Chips and coolant come down the middle of this lathe chuck. The chips must be kept off the jaws and plunger that slide round it. Design the part that closes the front, 600 a year. It comes off whenever the fitter resets the stroke.

Depths are from the chuck's face. The body has a recess 83 in diameter and 5 deep, then a 57 mm hole. Four M5 tapped holes in the recess lie on 70, at 60, 120, 240 and 300° from the jaws' line. The plunger has a 56.4 bore, and its front moves between 30 and 46 deep. A nut inside it comes as far forward as 50 deep. Two jaws slide on the jaws' line: their tops come to 34.8 from the axis, and their inner ends, 7 deep and lower, to 28.3. Bar of 45 mm passes through. Nothing may stand above the face.

The sleeve keeps the chips out. It is 56 outside, so the plunger's bore slides over it with 0.4 to spare; coolant and fine dust can still pass. It ends 49.5 deep, 0.5 short of the nut, which keeps 3.5 inside the plunger even when that is right back. With a 52 bore its wall is 2 thick, so it is turned in soft jaws.

The flange is 82.9 across and 5 thick, flush with the face. Two flats, 68 apart, leave 0.8 to the jaws' tops at their innermost, and the jaws' inner ends pass under it with 2 to spare. A 1 mm chamfer behind clears the corner of the recess.

Four M5 button screws sit in counterbores 3 deep, so their 2.75 heads stay below the face.

The cover carries no clamping load. C45, turned and blackened, is enough.

The model, in FreeCAD:

```python
"""Cover."""

from math import cos, radians, sin
import FreeCAD as App
import Part
from FreeCAD import Vector

EDGE = 0.5
SEAT_CHAMFER = 1
FIXTURE_ANGLES = (60, 120, 240, 300)
COVER_D, COVER_FLATS, THROUGH_D = 83, 68, 52
COVER_T, COVER_PLAY, SLEEVE_D, SLEEVE_L = 5, 0.1, 56, 49.5
COVER_CIRCLE = 70
COVER_SEAT = 10.5
COVER_SEAT_DEEP = 3
COVER_HOLE = 5.5


def around(circle, angles):
    return [(circle / 2 * cos(radians(a)), circle / 2 * sin(radians(a))) for a in angles]


COVER_SCREWS = around(COVER_CIRCLE, FIXTURE_ANGLES)

r = (COVER_D - COVER_PLAY) / 2
profile = [
    (THROUGH_D / 2 + EDGE, 0),
    (r, 0),
    (r, SEAT_CHAMFER - COVER_T),
    (r - SEAT_CHAMFER, -COVER_T),
    (SLEEVE_D / 2, -COVER_T),
    (SLEEVE_D / 2, EDGE - SLEEVE_L),
    (SLEEVE_D / 2 - EDGE, -SLEEVE_L),
    (THROUGH_D / 2 + EDGE, -SLEEVE_L),
    (THROUGH_D / 2, EDGE - SLEEVE_L),
    (THROUGH_D / 2, -EDGE),
]
points = [Vector(x, 0, z) for x, z in profile]
face = Part.Face(Part.makePolygon(points + points[:1]))
cover = face.revolve(Vector(0, 0, 0), Vector(0, 0, 1), 360)

flats = Part.makeBox(COVER_FLATS, COVER_D, 2 * SLEEVE_L,
                     Vector(-COVER_FLATS / 2, -COVER_D / 2, -SLEEVE_L))
cover = cover.common(flats)

for x, y in COVER_SCREWS:
    hole = Part.makeCylinder(COVER_HOLE / 2, 2 * SLEEVE_L, Vector(x, y, -SLEEVE_L))
    seat = Part.makeCylinder(COVER_SEAT / 2, COVER_SEAT_DEEP, Vector(x, y, -COVER_SEAT_DEEP))
    cover = cover.cut(hole).cut(seat)

result = cover
Part.show(result)
```
